- Carries the free end of a small camera's tilt axis. The camera sits in a printed plastic ball, with a motor on the far side.
- Datum: the ball's outer flat face on the tilt axis; x inward.
- Ball: a 24 mm hole goes through its side wall, which is 4 mm thick; the cap is bonded in. There is free room behind the wall.
- Bearing 623 (3 x 10 x 4 mm), flush with the outer face. Its outer ring turns with the ball.
- A fixed 3 mm pin from the yoke passes through the bearing to x = 5.5.
- The yoke's arm stands 0.5 mm outside the face.
- Motion: 115° of tilt at 90° per second. Load: half of about 0.1 kg, plus handling knocks.
- The axis must line up with the motor's own bearings.
- 100 a year.

A printed hole is not true enough to seat a 10 mm bearing without play, and any play shows in the picture. A small turned ring solves it: the seat is bored to 9.99 mm, a light press fit, and kept bare when the rest is anodised.

The seat is 4 mm deep, so the bearing ends flush and clears the yoke. Behind it a shoulder with an 8 mm opening stops the outer ring but touches neither the inner ring nor the pin. The shoulder is 1.5 mm thick, which makes the cap 5.5 mm long. It stands a little way into the ball, where there is room.

Outside it measures 23.7 mm. The 0.15 mm all round is for adhesive, and it also lets the cap settle in line with the motor's axis before the glue sets. A tight fit would force the two bearings against each other. 6061 turns cleanly, and the load is too small to matter.

CAD program (FreeCAD, mm):

```python
"""Ball cap. The origin is the ball's centre, so the ball's outer flat face lies at x = -29.5; x runs inward."""

import FreeCAD as App
import Part
from FreeCAD import Vector

PRINT_PLAY = 0.3
BALL_FLAT = 29.5
TILT_D = 24
IDLER = (3, 10, 4)  # a 623 bearing
IDLER_SEAT_R, IDLER_LAND_R, BALL_CAP_L = IDLER[1] / 2 - 0.005, 4, 5.5
BALL_CAP_OUTSIDE = [((TILT_D - PRINT_PLAY) / 2, x - BALL_FLAT) for x in (0, BALL_CAP_L)]
BALL_CAP_INSIDE = [(r, x - BALL_FLAT) for r, x in ((IDLER_SEAT_R + 0.3, 0), (IDLER_SEAT_R, 0.3), (IDLER_SEAT_R, IDLER[2]), (IDLER_LAND_R, IDLER[2]), (IDLER_LAND_R, BALL_CAP_L))]


def half_section(outside, inside):
    """The face that a turned piece is revolved from; points are (radius, place along the axis)."""
    points = [Vector(x, 0, r) for r, x in [*inside, *outside[::-1]]]
    return Part.Face(Part.makePolygon(points + points[:1]))


cap = half_section(BALL_CAP_OUTSIDE, BALL_CAP_INSIDE).revolve(Vector(0, 0, 0), Vector(1, 0, 0), 360)

result = cap
Part.show(result)
```
